Protect and tie the long bottom corner of a plywood equipment case that weighs about 48 kg packed and gets dragged over van sills.

- The floor and side wall are both 9 mm plywood and meet in a square corner 927 mm long. Datum: the middle of that corner's outer line.
- 4 mm blind rivets go into the wall at x = ±130 and ±390, 20 mm up, and into the floor at x = ±80 and ±250, 20 mm in.
- The short sides carry similar protection, which must meet this one neatly at the case's corners, under the floor as well.
- Upright corner protectors begin 29 mm above the floor's underside.
- Castor plates under the floor begin 30 mm in from the plywood's edge.
- Outdoor use, wet floors.
- 400 a year.

Two plywood edges at a right angle want an angle section, and a stock one needs only a saw, a drill and a file. I take 30 x 30 x 1.5 mm in 6063-T6, which resists wet floors without a coating.

The leg width comes from the neighbours. Outside the plywood, a 30 mm leg covers 28.5 mm of board. That stops 0.5 mm short of the upright protectors and 1.5 mm short of the castor plates, and still leaves metal all round rivets set 20 mm in.

The bar is sawn 930 mm long at its outer face, 1.5 mm past the plywood at each end, to cover the thickness of the short sides' protection. Both ends are mitred at 45° in plan, so the legs under the floor meet without overlapping.

A mitre left as sawn ends in a sharp 45° edge, and two of them meet in a bare metal point that can cut a hand or an ankle. So the saw cuts are deburred, and that corner is filed to a 1 mm radius once both bars are riveted on. This bar is drawn with its half of the round at each end. I ask the designer of the short sides' bars to draw the other half, and the designer of the upright protectors to let the file blend their lower ends into it: left square, they stand 0.4 mm proud there.

Eight 4.1 mm holes take the rivets, four in each leg. The two rows are staggered.

The part in CadQuery (millimetres):

```python
"""Long edge.

The origin is the middle of the angle's own outer corner, 1.5 mm outside and 1.5 mm below the plywood's corner line.
x runs along the bar, y into the case and z up."""

import cadquery as cq

CASE_L = 930
TRIM = 1.5
ANGLE = 30
RIVET_HOLE, RIVET_EDGE = 4.1, 20
CORNER_R = 1  # filed once both bars are riveted on; each bar has half of the round
LONG_RIVETS = (-390, -130, 130, 390)
LONG_FLOOR_RIVETS = (-250, -80, 80, 250)
ANGLE_SECTION = ((0, 0), (ANGLE, 0), (ANGLE, TRIM), (TRIM, TRIM), (TRIM, ANGLE), (0, ANGLE))
section = ANGLE_SECTION
length = CASE_L
along_y = LONG_RIVETS
along_z = LONG_FLOOR_RIVETS

bar = (
    cq.Workplane("YZ", origin=(-length / 2, 0, 0))
    .polyline(section)
    .close()
    .extrude(length)
    .edges("|Z")
    .edges("<Y")
    .fillet(CORNER_R)  # the mitres then halve these rounds
)

mitred = (
    cq.Workplane("XY")
    .polyline(
        [
            (-length / 2, 0),
            (length / 2, 0),
            (length / 2 - ANGLE, ANGLE),
            (-length / 2 + ANGLE, ANGLE),
        ]
    )
    .close()
    .extrude(ANGLE)
)
bar = bar.intersect(mitred)

wall_holes = (
    cq.Workplane("XZ")
    .pushPoints([(x, RIVET_EDGE + TRIM) for x in along_y])
    .circle(RIVET_HOLE / 2)
    .extrude(2 * TRIM, both=True)
)
floor_holes = (
    cq.Workplane("XY")
    .pushPoints([(x, RIVET_EDGE + TRIM) for x in along_z])
    .circle(RIVET_HOLE / 2)
    .extrude(2 * TRIM, both=True)
)

result = bar.cut(wall_holes).cut(floor_holes)
```
